- Turns the pull on a hand lever into travel along a fixed rack. The lever must fit on either side of the machine.
- Datum: the rack's middle plane; distances are along the shaft, both ways.
- Rack: module 2, 20 degrees, 20 mm wide; tooth tips 11.9 mm from the shaft's axis.
- Travel wanted: about 80 mm a turn.
- Bearings: two 17 x 35 x 10, inner faces at 35.5 mm. The shaft goes in from one side through a 32 mm hole.
- The carriage ends at 46 mm.
- Lever hub: 13.2 mm square socket, 19 mm deep, mouth at 70 mm.
- Torque: up to 31 N m by hand, with shocks.
- Wet and gritty.
- Yearly need: 3,000.

Thirteen teeth of module 2 give 81.7 mm a turn. So few teeth would be undercut without a profile shift of at least 0.24, so I use 0.3. The 31 mm outside diameter passes the 32 mm hole, and the teeth are 22 mm wide to cover the rack.

Pinion and shaft are one piece of 42CrMo4, turned, hobbed, hardened and ground at the seats. The shaft beside the teeth is 20 mm, below the 22.2 mm root circle, so the hob runs out freely. Its shoulders meet the bearings at 35.5 mm, and circlip grooves outside them hold the shaft endways.

Both ends carry a 13 mm square from 70 to 88 mm, which leaves 1 mm at the bottom of the socket. The square is the weakest section in torsion: 31,000 / (0.208 x 13³) = 68 MPa, low for this steel even with shocks.

The part in FreeCAD (millimetres):

```python
"""Feed pinion."""

import math

import FreeCAD as App
import Part
from FreeCAD import Vector

RACK_MODULE = 2
FEED_GEAR = (RACK_MODULE, 13, 0.3, 31)
BACKLASH = 0.06  # modules, off each wheel
FEED_BEARING_Y, SQUARE, SQUARE_Y, FEED_END, FEED_TEETH_W = 35.5, 13, 70, 88, 22
FEED_HALF = [(FEED_GEAR[3], FEED_TEETH_W / 2), (20, FEED_TEETH_W / 2), (20, FEED_BEARING_Y), (17.01, FEED_BEARING_Y), (17.01, 48), (16.8, 49), (16.8, FEED_END - 1), (14.8, FEED_END)]
FEED_GROOVE = (16.2, FEED_BEARING_Y + 10, 1.1)  # diameter, z, width


def slope(degrees):
    return math.tan(math.radians(degrees))


def groove(d, z, width):
    origin = Vector(0, 0, z)
    return Part.makeCylinder(d / 2 + 10, width, origin).cut(Part.makeCylinder(d / 2, width, origin))


def turned(outline):
    points = [(0, outline[0][1])] + [(d / 2, z) for d, z in outline] + [(0, outline[-1][1])]
    profile = Part.makePolygon([Vector(x, 0, z) for x, z in points + points[:1]])
    return Part.Face(profile).revolve(Vector(0, 0, 0), Vector(0, 0, 1), 360)


def both_ends(half):
    return [(d, -z) for d, z in reversed(half)] + half


def teeth(module, count, shift, outside, z0):
    """The outline of an involute wheel at 20 degrees, with a tooth on +x."""
    base, root = module * count / 2 * math.cos(math.radians(20)), module * (count / 2 - 1.25 + shift)
    involute = lambda a: math.tan(a) - a
    half = lambda r: (math.pi / 2 + 2 * shift * slope(20) - BACKLASH) / count + involute(math.radians(20)) - involute(math.acos(min(base / r, 1)))
    at = lambda r, a: Vector(r * math.cos(a), r * math.sin(a), z0)
    radii = [root + (outside / 2 - root) * k / 6 for k in range(7)]
    edges = []
    for k in range(count):
        a, step = 2 * math.pi * k / count, 2 * math.pi / count
        rise, fall = ([at(r, a + side * half(r)) for r in radii] for side in (-1, 1))
        rising, falling = Part.BSplineCurve(), Part.BSplineCurve()
        rising.interpolate(rise)
        falling.interpolate(fall[::-1])
        edges += [
            rising.toShape(),
            Part.Arc(rise[-1], at(radii[-1], a), fall[-1]).toShape(),
            falling.toShape(),
            Part.Arc(fall[0], at(root, a + step / 2), at(root, a + step - half(root))).toShape(),
        ]
    return Part.Wire(edges)


def gaps(gear, z0, z1):
    """The spaces between a gear's teeth, between two heights."""
    wheel = Part.Face(teeth(*gear[:3], gear[3] + 0.02, z0)).extrude(Vector(0, 0, z1 - z0))
    return Part.makeCylinder(gear[3] / 2 + 1, z1 - z0, Vector(0, 0, z0)).cut(wheel)


pinion = turned(both_ends(FEED_HALF)).cut(gaps(FEED_GEAR, -FEED_TEETH_W / 2, FEED_TEETH_W / 2))

ring_groove = groove(*FEED_GROOVE)  # DIN 471 17
outer, inner = (
    Part.makeBox(side, side, FEED_END - SQUARE_Y, Vector(-side / 2, -side / 2, SQUARE_Y))
    for side in (SQUARE + 10, SQUARE)
)
square = outer.cut(inner)
for tool in (ring_groove, square):
    pinion = pinion.cut(tool).cut(tool.mirror(Vector(0, 0, 0), Vector(0, 0, 1)))

result = pinion.removeSplitter()
Part.show(result)
```
